In the gear train of a steering servo, this pinion takes 0.51 N m from a brass wheel and passes it to a 46-tooth steel wheel (module 0.5, 20°, shift −0.3) whose axis is 14.8 mm away, at 46:13. Taking the pinion's lower end as zero, the brass wheel's web lies from 0.1 to 2.1 mm and has a 4.86 mm bore, the steel wheel lies from 2.5 to 5.5 mm, and thrust washers lie at 0 and 5.7 mm. It turns on a 3 mm hardened pin at up to 570 rpm, in grease and in both directions. The yearly need is 10,000.

The tooth force is about 0.51 / 0.00325 = 157 N on a small gear that makes 3.5 turns for each turn of its mate, so the teeth are case-hardened 16MnCr5. The ratio gives 13 teeth. That few would be undercut, so the profile is shifted outward by 0.4 of the module, which also thickens the roots.

Below the teeth is a 4.9 mm stub, knurled and pressed into the brass wheel with 0.04 mm of interference. It is smaller than the 5.65 mm root circle, so the hob runs out over it and cuts every tooth to full depth. The step also seats the wheel. The stub is 2.1 mm long and ends 0.1 mm below the web, so the steel takes the end thrust.

The teeth are 3.4 mm long and cover the whole mating wheel. The bore is ground to 3.03 mm after hardening, for a greased running fit, and both its mouths are chamfered.

The model, in CadQuery:

```python
"""Second pinion."""

import math
import cadquery as cq

SMALL_EDGE = 0.2
BORE_EDGE = 0.15
MESH_3 = 0.5, 13, 46, 0.4, -0.3  # module, teeth of this pinion and its mate, shift of this pinion and its mate
PRESSURE_ANGLE, BACKLASH = 20, 0.03
PIN_D = 3
RUN_PLAY = 0.03
BELL_WEB = 2
PINION_2_FACE = 3.4
STUB_2_D = 4.9
STUB_PROUD = 0.1


def pinion_of(mesh):
    return mesh[0], mesh[1], mesh[3]


def tip_d(module, teeth, shift):
    return module * (teeth + 2 + 2 * shift)


def polar(radius, angle):
    return radius * math.cos(angle), radius * math.sin(angle)


def gear_outline(workplane, module, teeth, shift):
    """Involute teeth with round roots; one tooth points to +x."""
    alpha = math.radians(PRESSURE_ANGLE)
    base, tip = module * teeth / 2 * math.cos(alpha), tip_d(module, teeth, shift) / 2
    root, foot = tip - 2.25 * module, tip - 2.02 * module

    def half_tooth(radius):
        roll = math.acos(min(base / radius, 1))
        on_pitch = (math.pi / 2 + 2 * shift * math.tan(alpha) - BACKLASH / module) / teeth
        return on_pitch + math.tan(alpha) - alpha - math.tan(roll) + roll

    radii = [foot + (tip - foot) * k / 5 for k in range(6)]
    step = 2 * math.pi / teeth
    outline = workplane
    for at in (k * step for k in range(teeth)):
        rising = [polar(r, at - half_tooth(r)) for r in radii]
        falling = [polar(r, at + half_tooth(r)) for r in reversed(radii)]
        outline = (
            outline.spline(rising)
            .threePointArc(polar(tip, at), falling[0])
            .spline(falling)
            .threePointArc(polar(root, at + step / 2), polar(foot, at + step - half_tooth(foot)))
        )
    return outline.close()


def pin_bore(d, length):
    """A through bore with both mouths chamfered."""
    r = d / 2
    return (
        cq.Workplane("XZ")
        .polyline([
            (0, 0),
            (r + BORE_EDGE, 0),
            (r, BORE_EDGE),
            (r, length - BORE_EDGE),
            (r + BORE_EDGE, length),
            (0, length),
        ])
        .close()
        .revolve(360, (0, 0), (0, 1))
    )


mesh = MESH_3
face = PINION_2_FACE
stub_d = STUB_2_D
stub_l = BELL_WEB + STUB_PROUD

stub = cq.Workplane("XY").circle(stub_d / 2).extrude(stub_l).faces("<Z").edges().chamfer(SMALL_EDGE)
gear = gear_outline(cq.Workplane("XY", origin=(0, 0, stub_l)), *pinion_of(mesh)).extrude(face)
pinion = stub.union(gear).cut(pin_bore(PIN_D + RUN_PLAY, stub_l + face))

result = pinion
```
